This part closes a toy drone's battery pack for good: no child may get at the cell. 200,000 a year.

- Datum: the ABS tray's rim, at the middle of its outer end; x inward, y left, z up, mm.
- Rim outline 61.7 x 29.5, corners 1.4, walls 1.0 thick.
- The bay's roof is 1.3 above the rim, and the pack must slide under it.
- The pouch cell starts at x 1.15, is 25 wide, and its top is 0.9 below the rim. It may swell in the middle but must not lift at its outer end.
- Two sockets on a loose circuit board sit in open notches in the tray's walls: one 7.6 wide at the inner end, top at z -4.6; one 7.5 wide at the left side, x 53.55, top at z -6.15. The notches widen upward, to 8.6 and 8.5 at the rim. The notches need closing and the board needs holding down.
- A charge lamp on the board at (58, 5.9) must be visible.

Screws could be undone and glue needs time to set, so the lid is welded on by ultrasound. It is moulded in ABS like the tray, because matching plastics weld well.

A ridge 0.3 high with a 60° point runs round over the middle of the tray's wall. It concentrates the energy and melts until the lid seats. A lip just inside the wall locates the lid and reaches down 0.8, ending 0.1 above the cell's outer end. The rest of the lid leaves 0.9 over the cell for swelling.

The plate is 1.1 thick, which leaves 0.2 under the bay's roof. Two tabs reach down to within 0.05 of the sockets, so they close the notches, but for a slit of up to 0.5 on each side, too narrow for a finger, and keep the board in place without screws. A 1.6 mm hole shows the charge lamp.

CAD program (FreeCAD, mm):

```python
"""Battery lid. Its origin is on the tray's rim. Its lip holds the cell's end down, and leaves the middle room to swell"""

import math
import FreeCAD as App
import Part
from FreeCAD import Vector

SNUG = 0.05                                 # between mouldings that locate each other
PACK_L = 61.7
PACK_W = 29.5
PACK_H = 12.5
PACK_WALL = 1.0
LID_T = 1.1
DIRECTOR_H, DIRECTOR_ANGLE, DIRECTOR_TIP = 0.3, 60, 0.04  # the ridge under the lid at which its ultrasonic weld starts
CHARGER_AT = (53.55, 0, 2)
CHARGER_SIZE = (13.8, 26.8, 0.8)
CHARGER_TOP = CHARGER_AT[2] + CHARGER_SIZE[2]
CHARGE_LAMP = (58, 5.9)
CHARGE_WINDOW = 1.6
USB_W = 7.5
USB_H = 2.45
PLUG_W = 7.6
PLUG_H = 4


def outline(oblong, z, inset=0.0):
    """A closed wire at height z round an oblong (x0, x1, y0, y1, radius), each side set in by inset."""
    x0, x1, y0, y1, radius = oblong
    x0, x1, y0, y1 = x0 + inset, x1 - inset, y0 + inset, y1 - inset
    if not radius:
        return Part.makePolygon([Vector(x0, y0, z), Vector(x1, y0, z), Vector(x1, y1, z), Vector(x0, y1, z), Vector(x0, y0, z)])
    r = max(radius - inset, 0.15)
    corners = []
    for x, y, start in ((x0 + r, y0 + r, 180), (x1 - r, y0 + r, 270), (x1 - r, y1 - r, 0), (x0 + r, y1 - r, 90)):
        angles = [math.radians(start + turn) for turn in (0, 45, 90)]
        corners.append([Vector(x + r * math.cos(a), y + r * math.sin(a), z) for a in angles])
    edges = []
    for corner, following in zip(corners, corners[1:] + corners[:1]):
        edges.append(Part.Arc(*corner).toShape())
        edges.append(Part.LineSegment(corner[2], following[0]).toShape())
    return Part.Wire(edges)


def stack(oblong, levels):
    """A loft of one outline through levels (height, set in by)."""
    return Part.makeLoft([outline(oblong, z, inset) for z, inset in levels], True, True)


def drafted(oblong, root, tip, draft):
    """An outline carried from height root to height tip, narrowing by the draft."""
    return stack(oblong, [(root, 0), (tip, abs(tip - root) * math.tan(math.radians(draft)))])


def prism(oblong, start, end, inset=0.0):
    return Part.Face(outline(oblong, start, inset)).extrude(Vector(0, 0, end - start))


pack_plan = (0, PACK_L, -PACK_W / 2, PACK_W / 2, 1.4)
rim, x, y = PACK_H - LID_T, CHARGER_AT[0], PACK_W / 2
foot = DIRECTOR_TIP + 2 * DIRECTOR_H * math.tan(math.radians(DIRECTOR_ANGLE / 2))

plate = stack(pack_plan, [(0, 0), (0.7, 0.02), (LID_T, 0.4)])
lip = prism(pack_plan, -0.8, 0, PACK_WALL + 2 * SNUG).cut(prism(pack_plan, -1, 1, PACK_WALL + LID_T + 2 * SNUG))

# the energy director runs round over the middle of the tray's rim; it is drawn as moulded, and melts until the lid seats
outer, inner = [stack(pack_plan, [(-DIRECTOR_H, (PACK_WALL + side * DIRECTOR_TIP) / 2), (0, (PACK_WALL + side * foot) / 2)]) for side in (-1, 1)]
director = outer.cut(inner)

# two tabs close the notches, and hold the board down by its sockets
plug_tab = drafted((PACK_L - 1.6, PACK_L - 0.1, -PLUG_W / 2, PLUG_W / 2, 0), 0, CHARGER_TOP + PLUG_H + SNUG - rim, 0.6)
usb_tab = drafted((x - USB_W / 2, x + USB_W / 2, y - 1.6, y - 0.1, 0), 0, CHARGER_TOP + USB_H + SNUG - rim, 0.6)

lid = plate
for piece in (lip, director, plug_tab, usb_tab):
    lid = lid.fuse(piece).removeSplitter()
lid = lid.cut(Part.makeCylinder(CHARGE_WINDOW / 2, LID_T + 2, Vector(CHARGE_LAMP[0], CHARGE_LAMP[1], -1)))

result = lid
Part.show(result)
```
